- Keeps spray and rinse water out of an electronics bay where a fixed arm tube passes through its canopy.
- Tube: 30 mm outside, level; its axis is the datum.
- Opening in the canopy: 37.5 mm wide, centred on the tube, from 16.6 mm below the axis to 16.4 mm above. A foam gasket lies underneath.
- Canopy wall: 1.9 mm thick, leaning inward 4° as it rises. In plan it forms an outward corner 1.9 mm to the rear of the tube's axis. From there it falls back 39° from square on the rear side and 32° on the front side.
- The canopy is lowered over the seal and lifted off for service.
- Fertiliser, pesticide, sun, up to 40 °C.
- 400 a year, for left and right arms.

The seal has to stay on the tube while the canopy comes and goes, so it grips the tube and only presses lightly on the opening. A 28.8 mm bore on a 30 mm tube stretches the rubber by 4 %, which holds it without glue.

Outside, it is moulded 37.3 mm wide and 32.6 mm high, which is 0.1 mm under the opening at each side and at the top. But rubber keeps its volume, so once the bore is stretched over the tube, the middle of each side and of the top stands out another 0.5 mm. That leaves a squeeze of about 0.4 mm at the middles and 0.1 mm at the corners. A seal moulded 0.2 mm over the opening would be squeezed by 0.7 mm at the middles, which makes the canopy hard to lower. Underneath, where no rim presses the gasket, its foam stands 0.6 mm up into the opening and meets the seal.

Its outer face follows the wall's corner in plan. Measured along the tube, the steeper wall takes 2.4 mm for its thickness and 3 mm for its lean over this height. A depth of 6.5 mm covers both, with the face slightly proud.

The form is the same above and below the tube's axis, so the seal turned over fits the other arm and one mould serves both. EPDM stands up to sun and water-based chemicals.

CAD program (build123d, mm):

```python
"""Rear gate seal."""

from math import cos, radians, sin, tan
from build123d import *

CENTRE = [(0, 0)]
ARM_Z = 280
CLAMP_H = 36
DECK_Z = ARM_Z - CLAMP_H / 2
FRONT = dict(motor=(410, -445), heading=-33, hinge=292, clamps=(380, 425), lean=15, fold=120, pin_side=1, rotor=36, stow=20)
REAR = dict(motor=(390, 445), heading=61, hinge=392, clamps=(600, 645), lean=0, fold=144, pin_side=-1, rotor=-48, stow=0)
CANOPY_DRAFT = 4
SHOULDER_Z = 40
CANOPY_PLAN = [(39, -283), (73, -274), (93, -264), (123, -214), (119, -140), (139, -48), (127, -26), (92, -32), (56, -43), (45.5, -64), (45.5, -110), (39, -118)]
WAIST = 4
CANOPY_SPACER = (3.2, 5, 1.4)
CANOPY_Z = DECK_Z + CANOPY_SPACER[2]
GATE_SEAL, GATE_BORE, GATE_SQUEEZE, GATE_L = (6.5, 37.3, 2 * (ARM_Z - CANOPY_Z) - 0.6), 28.8, 0.2, 70  # as moulded; on the tube its sides and top stand out another 0.5 mm
BOOT = (33, 10)  # the collar of a front gate's seal
DOWN = (Align.CENTER, Align.CENTER, Align.MAX)


def holes(face, spots, d, depth, mode=Mode.SUBTRACT):
    """Round holes that go in from a plane."""
    with Locations(face), Locations(*spots):
        Cylinder(d / 2, depth, align=DOWN, mode=mode)


def span(size, middle=0):
    return middle - size / 2, middle + size / 2


def both(half):
    """A symmetric outline from its right half."""
    return [*half, *((-x, y) for x, y in reversed(half))]


def turn(point, angle):
    a = radians(angle)
    return point[0] * cos(a) - point[1] * sin(a), point[0] * sin(a) + point[1] * cos(a)


def inset(outline, by):
    """An anticlockwise outline with every side moved inward."""
    moved = []
    for a, b, c in zip([outline[-1], *outline], outline, [*outline[1:], outline[0]]):
        m, n = (Vector(p[1] - q[1], q[0] - p[0]).normalized() for p, q in ((a, b), (b, c)))
        moved.append(tuple(Vector(b) + (m + n) * by / (1 + m.dot(n)))[:2])
    return moved


def along(arm, length, across=0):
    """The plan point of a right-hand arm that lies so far inward of its motor."""
    x, y = turn((-length, across), arm["heading"])
    return arm["motor"][0] + x, arm["motor"][1] + y


def gate_line(arm):
    """The outer face of a gate's seal in plan, from side to side: X outward along the arm from its outer clamp."""
    wall = inset(both(CANOPY_PLAN), -SHOULDER_Z * tan(radians(CANOPY_DRAFT)) - 2 * GATE_SQUEEZE)
    x0, y0 = along(arm, arm["clamps"][0])
    line = [turn((x - x0, y - y0), -arm["heading"]) for x, y in (wall[WAIST - 2:WAIST] if arm is FRONT else wall[WAIST + 1:WAIST + 4])]
    ends = [(a[0] + (b[0] - a[0]) * (y - a[1]) / (b[1] - a[1]), y) for (a, b), y in zip((line[:2], line[-2:]), span(GATE_SEAL[1]))]
    return [ends[0], *line[1:-1], ends[1]]


def gate_form(arm, depth):
    """A gate's seal without its bore, reaching so far in from its outer face."""
    line = gate_line(arm)
    with BuildPart() as form:
        with BuildSketch():
            Polygon(*line, *((x - depth, y) for x, y in reversed(line)), align=None)
        extrude(amount=GATE_SEAL[2] / 2, both=True)
        if arm is FRONT:
            holes(Plane.YZ.offset((line[0][0] + line[-1][0]) / 2 + BOOT[1]), CENTRE, BOOT[0], BOOT[1] + 2, Mode.ADD)
    return form.part


arm = REAR

with BuildPart() as seal:
    add(gate_form(arm, GATE_SEAL[0]))
    holes(Plane.YZ.offset(GATE_L), CENTRE, GATE_BORE, GATE_L)

result = seal.part
```
